In a surgical laser's arm, the swivel and the shoulder each turn on a spindle with the beam running through it: 300 a year. Distances are along the beam from a mirror's centre. The mirror's block ends at 28 mm, with a 26 mm centring bore 3 mm deep and four M4 threads on a 42 mm circle. The next fixed face lies at 43 mm on the swivel. Two bearings of 25 mm bore sit from 62 to 86 mm, and a 6 mm thick M25 × 1 ring nut clamps them. Friction pads, 9 mm across, press on the spindle with 180 N each, centred 52 to 55 mm along, inside a 31 mm bore. The spindle must end before 95 mm. The beam is 7 mm wide and needs room for alignment. The worst bending moment is 56 N m.

The pads rub directly on this piece for years and it is never repainted, so it is stainless 303, which also turns freely from bright bar.

An 18 mm bore gives the 7 mm beam 5.5 mm all round for alignment. The diameters follow the neighbours: 30 mm under the pads, which also makes the shoulder for the first bearing, then 25 mm for the bearings, with the thread at the tip. It ends at 93 mm, 1 mm past the nut. The weakest plain section, 25 mm outside and 18 mm inside, sees 56,000 / 1,122 = 50 MPa, well below yield.

The flange runs from 28 to 42 mm, 1 mm short of the fixed face. At 55 mm diameter it leaves 2.5 mm of metal outside the counterbores for the M4 heads, which are sunk to clear that face. A 25.96 mm spigot, 2.5 mm long, centres the spindle on the mirror's block.

The part in CadQuery (millimetres):

```python
"""Shoulder spindle."""

import cadquery as cq

BIG_BEARING = (25, 47, 12)  # 7005, in pairs back to back
BIG_BORE = 18
BIG_PILOT = 26
BIG_PCD = 42
BIG_FACE = 28
BIG_PILOT_H = 2.5
BIG_FLANGE_D, BIG_FLANGE_END, BIG_SHOULDER_D, BIG_SEAT = 55, 42, 30, 62  # along the beam from the first mirror
BIG_SEAT_END = BIG_SEAT + 2 * BIG_BEARING[2]
BIG_NUT = (30, 6)
CLEAR = {2: 2.4, 3: 3.4, 4: 4.5, 5: 5.5, 6: 6.6, 8: 9, 12: 13.5}
HEAD = {2: 3.8, 3: 5.5, 4: 7, 5: 8.5, 6: 10, 8: 13}


def half_section(*corners):
    """The half section of a turned piece, from corners (diameter, z) or (diameter, z, chamfer)."""
    spots, points = [cq.Vector(c[0] / 2, c[1]) for c in corners], []
    for k, (corner, spot) in enumerate(zip(corners, spots)):
        neighbours = spots[k - 1], spots[(k + 1) % len(spots)]
        points += [spot + (other - spot).normalized() * corner[2] for other in neighbours] if len(corner) > 2 else [spot]
    return cq.Workplane("XZ").polyline(points).close()


d, end = BIG_BEARING[0], BIG_SEAT_END + BIG_NUT[1] + 1
spindle = half_section(  # M25 x 1 at its tip
    (BIG_BORE, BIG_FACE - BIG_PILOT_H, 0.3),
    (BIG_PILOT - 0.04, BIG_FACE - BIG_PILOT_H, 0.5),
    (BIG_PILOT - 0.04, BIG_FACE),
    (BIG_FLANGE_D, BIG_FACE, 0.5),
    (BIG_FLANGE_D, BIG_FLANGE_END, 0.5),
    (BIG_SHOULDER_D, BIG_FLANGE_END),
    (BIG_SHOULDER_D, BIG_SEAT, 0.3),
    (d, BIG_SEAT),
    (d, end, 0.6),
    (BIG_BORE, end, 0.3),
).revolve(360, (0, 0, 0), (0, 1, 0))
spindle = (
    spindle.copyWorkplane(cq.Workplane("XY", origin=(0, 0, BIG_FLANGE_END)))
    .polarArray(BIG_PCD / 2, 45, 360, 4)
    .cboreHole(CLEAR[4], HEAD[4] + 1, 4 + 0.5, BIG_FLANGE_END)
)

result = spindle
```
